An upright plate at the front of a robot car carries its distance sensor. This part joins that plate to the chassis and lets the sensor be aimed. Datum: the upright's front face at its lower edge, mid-width; y runs to the rear.

- Upright: 3 mm thick and 38 mm wide at the bottom, with two notches in its lower edge, 8.3 mm wide and 3 mm high, centred 9 mm either side of the middle.
- Chassis: one 4-40 screw at y = 17 mm, standing on a 12 mm round spacer. Slackened, it lets the bracket turn.
- A tyre turns behind: nothing beyond y = 24 mm.
- Load: if the car drives into a wall, 3.5 N to the rear on the sensor, 35.5 mm up.
- The joint is permanent and made by the pupil, so it must locate itself.
- 2,000 a year.

The part is flat and so is its neighbour, so I laser-cut it from 3 mm acrylic. Two fingers fill the upright's notches, and solvent cement makes the joint permanent.

The fingers are 8 mm wide in 8.3 mm notches, so they go in by hand, and 3 mm long, so they end flush with the upright's front. Behind them the full 38 mm width backs the upright and keeps it square while the cement sets.

Driving into a wall bends the joint with 3.5 N × 35.5 mm = 124 N·mm. The two fingers alone offer 24 mm³, so they see 5 MPa, which leaves margin for a poorly cemented joint.

A single 3.3 mm hole at y = 17 takes the screw and serves as the pivot for aiming. The foot ends at y = 22, which leaves 3.3 mm of material behind the hole and 2 mm to the tyre's limit. The rear corners are rounded to 1.5 mm.

The model, in build123d:

```python
"""Ranger foot."""

from build123d import *

HOLE4 = 3.3
SHEET = 3
FOOT_W = 38
FOOT_L = 22
FOOT_HOLE_Y = 17
FINGER_X = 9
FINGER_W = 8

with BuildPart() as foot:
    with BuildSketch() as plan:
        with Locations((0, (SHEET + FOOT_L) / 2)):
            Rectangle(FOOT_W, FOOT_L - SHEET)
        fillet(plan.vertices().group_by(Axis.Y)[-1], 1.5)
        with Locations((FINGER_X, SHEET / 2), (-FINGER_X, SHEET / 2)):
            Rectangle(FINGER_W, SHEET)
        with Locations((0, FOOT_HOLE_Y)):
            Circle(HOLE4 / 2, mode=Mode.SUBTRACT)
    extrude(amount=SHEET)

result = foot.part
```
